- Job: a fingerhold on each side of a drone's battery cover, so that the operator can lift the cover off in the field.
- It lies on a flat, sloping outer face of the cover, which is 2 mm ASA.
- The cover has two 3.1 mm holes there, 5.5 mm either side of the datum, which is the midpoint between them.
- Load: 20 N of finger pull along the face, with gloves on, thousands of times.
- Environment: rain, sun and drifting crop chemicals. No sharp edges or corners.
- Number needed: 800 a year.

The pull is small, so the tab only has to give an edge to catch and keep its two holes. I cut it from 2 mm 5052 sheet by laser: a flat plate needs no tool at 800 a year, and this alloy resists weather well. Tumbling takes off the sharp edges, and the surface stays bare.

It measures 10 x 22 mm with 4 mm corner radii, so nothing snags a glove. The two 3.1 mm holes match the cover's and take 3 mm blind rivets, which see 10 N each in shear. About 3.5 mm of metal remains beside each hole and 4 mm beyond it.

The price of a flat plate is a shallow grip: fingertips get a 2 mm step. A bent lip would give more, but would add a bend and stand out where things catch on it.

CAD program (CadQuery, mm):

```python
"""Cover tab. The fingers lift the rear cover by two of these."""

import cadquery as cq

PLATE_R = 4
TAB = (10, 22)
TAB_RIVET_D = 3
TAB_RIVET_PITCH = 11
SHEET_T = 2
SIDES = (1, -1)

result = (
    cq.Workplane("XY")
    .rect(*TAB)
    .extrude(SHEET_T)
    .edges("|Z")
    .fillet(PLATE_R)
    .faces(">Z")
    .workplane(origin=(0, 0, SHEET_T))
    .pushPoints([(0, s * TAB_RIVET_PITCH / 2) for s in SIDES])
    .hole(TAB_RIVET_D + 0.1)
)
```
